A pad-mounted transformer stands on a welded rectangular base, 1,820 mm wide and 1,645 mm deep. This is the member along each side. Distances run from the base's front face and from the member's outer face.
- Front and rear members are 100 mm high and 50 mm wide, open toward the middle, with ends cut at 45°.
- A cross member of the same height butts inside it, 570 to 620 mm from the front.
- The 5 mm tank floor lies on top from 606 mm rearward, its edge 35 mm in.
- The cabinet's side is held down by two M8 bolts, 120 and 480 mm from the front and 24 mm in, with nuts welded underneath.
- Each side carries up to 40 kN onto a flat concrete pad.
- Outdoors, painted after welding.
- 400 a year, for left and right.

The neighbours set the height and the corners, so I use a 100 × 50 × 5 mm channel in S235. Its back faces outward and leaves a smooth side. Its open side lets the cross member reach the web and be welded there.

Both ends are sawn at 45°, so web meets web and flange meets flange at the corners, and no open channel end shows.

The 50 mm flange gives the floor a 15 mm lap for its weld. Squarely over the web, the load would be small: 40,000 N on 1,645 × 5 mm is about 5 MPa. But it comes down on the lap, about 40 mm from the web's middle and 1,030 mm long. In a bare channel that is 39 N/mm, and a moment of about 1,550 N·mm on each millimetre of 5 mm plate, or 370 MPa, where S235 yields at 235 MPa.

So a 90 × 5 mm flat bar, 975 mm long, is welded between the flanges, flush with their edges, from the cross member to the rear member. It stands under the lap and takes the load straight down, at about 8 MPa. Paint can't reach behind it, so its seams are tight all round. A 5 mm plate closes the rear end, and the cross member's web, welded in all round, closes the front.

The two 9 mm bolt holes go through both flanges. Only the upper pair is used, but the piece can then be turned over for the other side, and one saw set-up and one drilling pattern serve all 400.

CAD program (build123d, mm):

```python
"""Base side, along X. The origin is at the middle of its length and height, on its outer face; the base's front face is at x = -BASE_DEPTH / 2."""

from build123d import *

WIDTH = 1820
TANK_BACK = 1625  # outer face of the tank's rear
M8_HOLE = 9
BASE_H, CHANNEL_W, CHANNEL_T = 100, 50, 5
BASE_DEPTH = TANK_BACK + 20
CROSS_Y = 620  # rear face of the cross member
BAR_L, BAR_H = BASE_DEPTH - CHANNEL_W - CROSS_Y, BASE_H - 2 * CHANNEL_T  # flat bar between the flanges
FIX_X = WIDTH / 2 - 24  # line of the cabinet's studs and bolts
RAIL_Y = 300
RAIL_PITCH = 360


def outline(points, plane=Plane.XY):
    with BuildSketch(plane) as sketch:
        Polygon(*points, align=None)
    return sketch.sketch


def channel(h=BASE_H, w=CHANNEL_W, t=CHANNEL_T):
    """Channel section across X: its back on y = 0, its flanges toward +y."""
    return outline([(0, -h / 2), (w, -h / 2), (w, t - h / 2), (t, t - h / 2), (t, h / 2 - t), (w, h / 2 - t), (w, h / 2), (0, h / 2)], Plane.YZ)


def mitred(length):
    """Plan of a base channel with both ends cut at 45 degrees."""
    return outline([(-length / 2, 0), (length / 2, 0), (length / 2 - CHANNEL_W, CHANNEL_W), (CHANNEL_W - length / 2, CHANNEL_W)])


with BuildPart() as p:
    extrude(channel(), BASE_DEPTH / 2, both=True)
    extrude(mitred(BASE_DEPTH), BASE_H, both=True, mode=Mode.INTERSECT)
    with Locations((BASE_DEPTH / 2 - CHANNEL_W, CHANNEL_W)):  # the flat bar stands under the floor's lap
        Box(BAR_L, CHANNEL_T, BAR_H, align=(Align.MAX, Align.MAX, Align.CENTER))
    with Locations((BASE_DEPTH / 2 - CHANNEL_W, CHANNEL_W - CHANNEL_T)):  # a plate closes the rear end behind it
        Box(CHANNEL_T, CHANNEL_W - 2 * CHANNEL_T, BAR_H, align=(Align.MAX, Align.MAX, Align.CENTER))
    with Locations((RAIL_Y - BASE_DEPTH / 2, WIDTH / 2 - FIX_X)), GridLocations(RAIL_PITCH, 0, 2, 1):
        Hole(M8_HOLE / 2)  # in both flanges: turned over, it serves the other side

result = p.part
```
